A 15 kg welding carriage is lifted by one hand grip, and this part is the core that joins the grip to its handle. Datum: the handle's face where the grip begins, z along the grip.

The grip is a brittle phenolic tube, 78 mm long with a 14 mm bore and 27 mm outside; it must be kept on, yet never squeezed endways. The handle is 8 mm steel with a 10.5 mm hole. On its far side, at z -8, sits an M10 dome nut with 12 mm of thread. In a jolt the hand's pull doubles to 300 N, square to the grip at z 39. The outer end is touched and seen. Annual quantity: 300.

To keep the nut's pull out of the phenolic, the stud has a shoulder that bears on the handle. The shank is 13.9 mm across and 78.1 long, 0.1 mm longer than the grip, so the grip is held but not pressed.

It is turned in one piece from 11SMnPb30 and zinc-plated. The head is 24 mm across and 3 thick, smaller than the grip, with a bevelled edge for the hand and a screwdriver slot to hold it while the nut is tightened.

M10 runs from z -3 to -18, so 10 mm enters the nut without bottoming. The weakest section is the 7.9 mm relief behind the shoulder. In a jolt 300 N × 42 mm makes about 260 N/mm² at its far end, z -3, if the clamped shoulder is given no credit. Bright drawn bar stands that.

The part in build123d (millimetres):

```python
"""Grip stud."""

import math
from functools import cache
from build123d import *

HANDLE_T = 8
STUD_SLOT_W, STUD_SLOT_DEPTH = 2.5, 1.5
GRIP_L = 78
GRIP_D = 27
STUD_D = 14
STUD_HEAD_T = 3
STUD_THREAD = 10
STUD_TIP = -HANDLE_T - 10
CENTRE_D = 2.5
LOW = (Align.CENTER, Align.CENTER, Align.MIN)
HIGH = (Align.CENTER, Align.CENTER, Align.MAX)
CUT = Mode.SUBTRACT
UP = (0, 0, 1)
RIGHT = (1, 0, 0)


def tan(degrees):
    return math.tan(math.radians(degrees))


def facing(way, point, across=None):
    """A place whose z points the given way."""
    return Plane(point, x_dir=across, z_dir=way).location


def centre_hole(z, inward=UP):
    """For the lathe's tailstock."""
    with Locations(facing(inward, (0, 0, z), RIGHT)):
        Cone(CENTRE_D / 2, 0, CENTRE_D / 2 / tan(30), align=LOW, mode=CUT)


def turned(*outline, mode=Mode.ADD):
    """Revolves a half section of (diameter, z) corners about z."""
    with BuildSketch(Plane.XZ) as section:
        Polygon(*[(d / 2, z) for d, z in outline], align=None)
    revolve(section.sketch, axis=Axis.Z, mode=mode)


@cache
def make_grip_stud():
    """Its shoulder takes the dome nut's pull, so that the grip is not squeezed."""
    d, shank, head, tip = STUD_THREAD, STUD_D - 0.1, GRIP_L + 0.1, STUD_TIP
    with BuildPart() as stud:
        turned((0, tip), (d - 2, tip), (d, tip + 1), (d, -3), (7.9, -3), (7.9, 0), (shank, 0), (shank, head), (GRIP_D - 3, head),
               (GRIP_D - 3, head + STUD_HEAD_T - 1), (GRIP_D - 5, head + STUD_HEAD_T), (0, head + STUD_HEAD_T))
        centre_hole(tip)
        with Locations((0, 0, head + STUD_HEAD_T)):
            Box(GRIP_D, STUD_SLOT_W, STUD_SLOT_DEPTH, align=HIGH, mode=CUT)  # screwdriver slot
    return stud.part


result = make_grip_stud()
```
